At the end of each outrigger of a truck-mounted manipulator, this part is the bearing in which a supporting leg swings about an upright 90 mm pin; 48 are needed a year. Heights count from the lower inner face of the leg's fork, whose upper inner face lies at 349 mm: the outrigger's bottom plate lies at 5 to 30 mm, its top plate at 317 to 342, and two 20 mm webs, 112 mm apart, run up to the part from one side. The pin turns in two bronze bushes, 100 mm outside and 80 long, with collars 118 across and 3 thick, and brings grease to them; the foot may carry 95 kN at 2.83 m from the pin, but the leg swings only unloaded, outdoors in mud and salt.

The foot's load reaches this part as a tilting moment of 95 × 2.83 = 269 kN m, so the bushes must sit as far apart as the fork allows. The hub is 342 mm long: with two 3 mm collars it leaves 1 mm of play in the 349 mm fork. The bushes' middles are then 262 mm apart, and each takes 269 / 0.262 = 1,026 kN, or 143 MPa on 90 × 80 mm. That is high for bronze, bearable only because the leg stands still under load, and it needs a proof test.

It is turned from S355, which welds well to the outrigger. The outside is 132 mm: wider than the 112 mm between the webs, so that both meet its wall, and enough to back the 118 mm collars. Each end has a 100 mm seat, 81 deep. Between them the bore is 96 mm, which leaves 3 mm round the pin as a grease room. Chamfers of 1 mm lead the bushes in. Both plates of the outrigger are welded round the seats, and the welds draw these in by more than a press fit allows. So the seats are first turned to 98 mm, then bored in line to the 100 mm drawn, and chamfered, once the outrigger is welded.

The model, in CadQuery:

```python
"""Swing hub. Z points up from its lower end, which lies 3.5 mm above the fork's lower inner face."""

import cadquery as cq

LEAD_IN = 1
KNUCKLE_PIN = 90
BUSH_WALL = 5
LONG_BUSH = 80
BUSH_COLLAR = 3
SWING_HUB = 132
HUB_SHORT = 2 * BUSH_COLLAR + 1  # a hub is so much shorter than its fork is wide
SWING_FORK = (1385, 1734)

outside = SWING_HUB
pin = KNUCKLE_PIN
length = SWING_FORK[1] - SWING_FORK[0] - HUB_SHORT
bush_length = LONG_BUSH

seat, deep = pin / 2 + BUSH_WALL, bush_length + 1

piece = (
    cq.Workplane("XY")
    .circle(outside / 2)
    .circle(seat - 2)
    .extrude(length)
    .faces(">Z")
    .workplane()
    .circle(seat)
    .cutBlind(-deep)
    .faces("<Z")
    .workplane()
    .circle(seat)
    .cutBlind(-deep)
    .faces("<Z or >Z")
    .edges()
    .chamfer(LEAD_IN)
)

result = piece
```
